At a robot arm's shoulder, a cast aluminium link is bolted through its floor to the joint's output. The screws must be tight enough to carry torque by friction, but the casting is soft. A piece is needed between heads and floor.

- Eight M8 screws on an 88 mm circle, evenly spaced, each with 28 kN of preload. Heads are 13 mm across.
- The floor's holes are 9 mm. The casting yields at about 165 MPa.
- The machined flat on the floor is 103 mm in diameter, with a 54 mm opening at its centre for wires.
- A 6 mm locating dowel lies in a through hole on the same circle, midway between two screws. It should not be able to work its way out.

The place is dry and closed. 300 a year.

A screw head alone bears on only 69 mm² round its 9 mm hole. At 28 kN that is about 400 MPa, and the casting would be crushed and the preload lost.

One steel ring under all eight heads spreads this load. It is laser-cut from 5 mm 42CrMo4, drilled and blackened. Through 5 mm the pressure widens from 13 to about 23 mm along the circle, and across the ring it fills the 16 mm width. Less the hole, that is about 270 mm², so the floor sees some 100 MPa.

The outside is 102 mm, which just fits the machined flat. The bore is 70 mm and leaves the wires' opening free. Eight 9 mm holes match the floor's. Between them the ring is solid, so it covers the dowel's hole and keeps the dowel in. Separate washers would not do that, and eight of them are easily dropped into the joint.

The model, in build123d:

```python
"""Large clamp ring. Spreads the preload of the shoulder's link screws over the cast floor, at about 100 MPa."""

import math
from types import SimpleNamespace as Sizes
from build123d import *

NIP = 0.1  # a clamped bearing stands proud of its seat
PITCH = {3: 0.5, 4: 0.7, 5: 0.8, 6: 1, 8: 1.25, 10: 1.5}
CLEAR = {3: 3.4, 4: 4.5, 5: 5.5, 6: 6.6, 8: 9, 10: 11}
HEAD_D = {3: 5.5, 4: 7, 5: 8.5, 6: 10, 8: 13, 10: 16}  # ISO 4762
LARGE = Sizes(
    name="Large", outside=156, bore=126, seal=(152, 8), band=16, case=124, web=10, shield=9, tube=(21.5, 19), shaft_bore=25, board=120, board_flats=99, posts=(94, 25), leads=(102, 11), feeds=3,
    gear=Sizes(size=40, d=135, wide=17, pilot=(110, 4), pitch=101.6, cup=46, boss=64, boss_bore=36, boss_t=10, hub=22, grams=(850, 320, 440), torques=(345, 484, 738)),
    cross=Sizes(bore=105, d=151, wide=13.5, pitch=124, roller=6, head=132, drop=10.5, grams=(730, 555), kilonewtons=50),
    motor=Sizes(d=115, stack=25, wind=6.5, gap_d=87, bore=72, rim=2.8, slots=24, poles=28, grams=(549, 370, 367), torque=4.3, rpm=2750),
    brake=Sizes(d=84, long=18, seat=35, torque=5, watts=12, grams=480), front=(30, 42, 7), neck=(35, 42, 4), rear=(40, 52, 7), tail=(30, 37, 4), ring=(44.5, 18.5, 2), flange=(142, 15.5, 50, 24),
    dowel=(6, 20), mount=(4, 30, 20, 143), spline=(6, 30, 12, 120), cup=(6, 20, 16, 54), rim=(5, 16, 12), face=(8, 30, 8, 88), clamp=5, clamp_ring=(70, 102), trunk=6.6, tongue=44, masts=(0, 85), spring=(0.5, 3))
MEDIUM = Sizes(
    name="Medium", outside=108, bore=88, seal=(103, 4), band=13, case=86, web=7, shield=9, tube=(13.5, 11), shaft_bore=16, board=84, board_flats=84, posts=(66, 17), leads=(68, 7.5), feeds=2,
    gear=Sizes(size=32, d=96, wide=14, pilot=(94, 2), pitch=81.3, cup=40, boss=52, boss_bore=24, boss_t=5, hub=18, grams=(340, 165, 230), torques=(178, 281, 433)),
    cross=Sizes(bore=84, d=100, wide=10, pitch=92, roller=3, drop=1, grams=75, kilonewtons=18),
    motor=Sizes(d=76, stack=25, wind=5, gap_d=54, bore=40, rim=2, slots=18, poles=20, grams=(277, 155, 200), torque=2, rpm=3800),
    brake=Sizes(d=58, long=13, seat=22, torque=2, watts=7, grams=195), front=(20, 32, 7), neck=(22, 28, 4), rear=(25, 37, 7), tail=(20, 27, 4), ring=(34, 13.5, 1.5), flange=(97, 11.5, 38, 20),
    dowel=(4, 12), mount=(3, 20, 18, 92), spline=(3, 10, 16, 89), cup=(5, 12, 14, 43), rim=(4, 12, 16), face=(5, 20, 10, 56), clamp=4, clamp_ring=(44, 66), trunk=5, tongue=33, masts=(0, 22), spring=(0.4, 2.2))
SMALL = Sizes(
    name="Small", outside=80, bore=62.5, seal=(76, 4), band=10, case=60, web=13, shield=7, tube=(10.5, 8), shaft_bore=12, board=61, board_flats=61, posts=(48, 20), leads=(47, 5.5), feeds=1,
    gear=Sizes(size=17, d=60, wide=6.5, pilot=(48, 2.5), pitch=43.2, cup=28, boss=31, boss_bore=18, boss_t=4, hub=11, grams=(75, 28, 38), torques=(31, 51, 70)),
    cross=Sizes(bore=45, d=75, wide=8, pitch=57, roller=3, head=61, drop=7, grams=(125, 110), kilonewtons=12),
    motor=Sizes(d=50, stack=14, wind=4, gap_d=35, bore=26, rim=1.6, slots=18, poles=20, grams=(69, 43, 49), torque=0.42, rpm=3800),
    brake=Sizes(d=40, long=13, seat=16, torque=0.5, watts=5, grams=85), front=(15, 24, 5), neck=(17, 23, 3), rear=(17, 26, 5), tail=(15, 21, 4), ring=(29, 11.25, 1.28), flange=(70, 9, 29, 16),
    dowel=(3, 8), mount=(3, 20, 6, 69), spline=(3, 14, 8, 54), cup=(3, 10, 12, 25), rim=(3, 8, 8), face=(4, 10, 6, 39), clamp=0, trunk=3.6, tongue=26.5, masts=(18, 7.5), spring=(0.3, 1.8))
SPLINE_TOP = 2  # the circular spline's front face
CASE_FLANGE = 5
MEDIUM_CASE = Sizes(flange=18, sunk=6, land=12)  # its flange runs back to the cup's floor, over sunk screws; the length of the housing's narrow bore behind it, round their threads
BOARD_T = 1.6
BRAKE_PLATE = 1.5  # the brake's friction plate, which the board's standoffs clamp
RING_OFF = 1.3
BRIDGE = Sizes(post=7, t=5, arm=7)  # over the board; it carries the bearing of the output's pole ring
MOTOR_LEADS = 120
for j in (LARGE, MEDIUM, SMALL):  # levels along each joint
    j.z_spline = SPLINE_TOP - j.gear.wide
    j.z_cross = j.z_spline - j.cross.drop
    j.z_case = j.z_cross - j.cross.wide
    j.z_seat = j.z_case - (MEDIUM_CASE.flange if j is MEDIUM else CASE_FLANGE)
    j.z_mount = j.z_case - MEDIUM_CASE.sunk if j is MEDIUM else j.z_cross
    j.z_boss = SPLINE_TOP - j.gear.cup
    j.z_stack = j.z_boss - j.web - 1 - j.motor.wind
    j.z_shield = j.z_stack - j.motor.stack - max(j.motor.wind + 2, 7)
    j.z_rear = j.z_shield + NIP - j.rear[2]
    j.z_brake = j.z_shield - j.shield
    j.z_board = j.z_brake - BRAKE_PLATE - j.posts[1]
    j.z_ring = j.z_board - BOARD_T - RING_OFF
    j.z_bridge = j.z_board - BOARD_T - BRIDGE.post
    j.z_hub = j.z_bridge - j.tail[2] - 0.3
    j.board_at = Pos(0, 0, j.z_board) * Rot(0, 0, MOTOR_LEADS) * Rot(180, 0, 0)
    j.z_rim = (j.flange[1] + SPLINE_TOP) / 2
    j.shield_d = j.case - 5
    j.floor = j.face[1] - j.clamp - j.flange[1] + SPLINE_TOP + 1.5  # wall that is screwed to a face flange
DOWN = (Align.CENTER, Align.CENTER, Align.MAX)


def polar(r, angle, z=0):
    return (r * math.cos(math.radians(angle)), r * math.sin(math.radians(angle)), z)


def outline(points):
    """A closed half section from (diameter, z) corners, as (diameter, z, point on the arc that leads there).
    A third figure is a chamfer at that corner or, if negative, a radius; ("arc", d, z) is a point on an arc to the next corner."""
    path, via = [], None
    for k, p in enumerate(points):
        if p[0] == "arc":
            via = p[1:]
            continue
        if len(p) == 2:
            path.append((*p, via))
        else:
            here = Vector(p[0] / 2, p[1])
            a, b = ((Vector(q[0] / 2, q[1]) - here).normalized() for q in (points[k - 1], points[(k + 1) % len(points)]))
            half = math.radians(a.get_angle(b)) / 2
            leg = p[2] if p[2] > 0 else -p[2] / math.tan(half)
            start, end, mid = here + a * leg, here + b * leg, here - (a + b).normalized() * p[2] * (1 / math.sin(half) - 1)
            path += [(2 * start.X, start.Y, None), (2 * end.X, end.Y, (2 * mid.X, mid.Y) if p[2] < 0 else None)]
        via = None
    return path


def half_section(points):
    path = outline(points)
    with BuildSketch(Plane.XZ) as section:
        with BuildLine():
            for (d0, z0, _), (d1, z1, via) in zip(path, path[1:] + path[:1]):
                if via:
                    ThreePointArc((d0 / 2, z0), (via[0] / 2, via[1]), (d1 / 2, z1))
                else:
                    Line((d0 / 2, z0), (d1 / 2, z1))
        make_face()
    return section.sketch


def ring_section(bore, d, z0, z1):
    return [(bore, z0), (d, z0), (d, z1), (bore, z1)]


def on_circle(count, circle, z, start=0, turn=Location()):
    return [Pos(*polar(circle / 2, start + 360 * k / count, z)) * turn for k in range(count)]


def holes(name, kind, d, depth, places, blind=False, sunk=0, pitch=None, paired=False):
    """A pattern of holes along -Z of each place. kind: plain, ream, tap, counterbore or countersink; for the last three d is the thread."""
    pitch = pitch or PITCH.get(d)
    hole = Sizes(name=name, kind=kind, d=d, depth=depth, places=places, blind=blind, sunk=sunk, pitch=pitch, paired=paired, drill=d, deep=depth)
    if kind == "tap":
        hole.drill, hole.deep = round(d - pitch + 0.001, 1), depth + 2 * pitch
    elif kind in ("counterbore", "countersink"):
        hole.drill, hole.head = CLEAR[d], HEAD_D[d] + 0.5 if kind == "counterbore" else 2.24 * d + 2 * sunk
    return hole


def drill(patterns):
    """Cuts hole patterns from the part that is being built."""
    for h in patterns:
        with Locations(*h.places):
            if h.kind == "counterbore":
                CounterBoreHole(h.drill / 2, h.head / 2, h.sunk, h.depth)
            elif h.kind == "countersink":
                CounterSinkHole(h.drill / 2, h.head / 2, h.depth, 90)
            else:
                Cylinder(h.d / 2, h.depth, align=DOWN, mode=Mode.SUBTRACT)
            if h.kind == "tap" and h.blind:
                Cylinder(h.drill / 2, h.deep, align=DOWN, mode=Mode.SUBTRACT)


def face_screws(j, z):
    return on_circle(*j.face[2:], z, 180 / j.face[2])


def clamp_ring_holes(j):
    return [holes("link screws", "plain", CLEAR[j.face[0]], j.clamp, face_screws(j, j.clamp))]


j = LARGE
points = ring_section(*j.clamp_ring, 0, j.clamp)
patterns = clamp_ring_holes(j)

with BuildPart() as piece:
    revolve(half_section(points), Axis.Z)
    drill(patterns)

result = piece.part
```
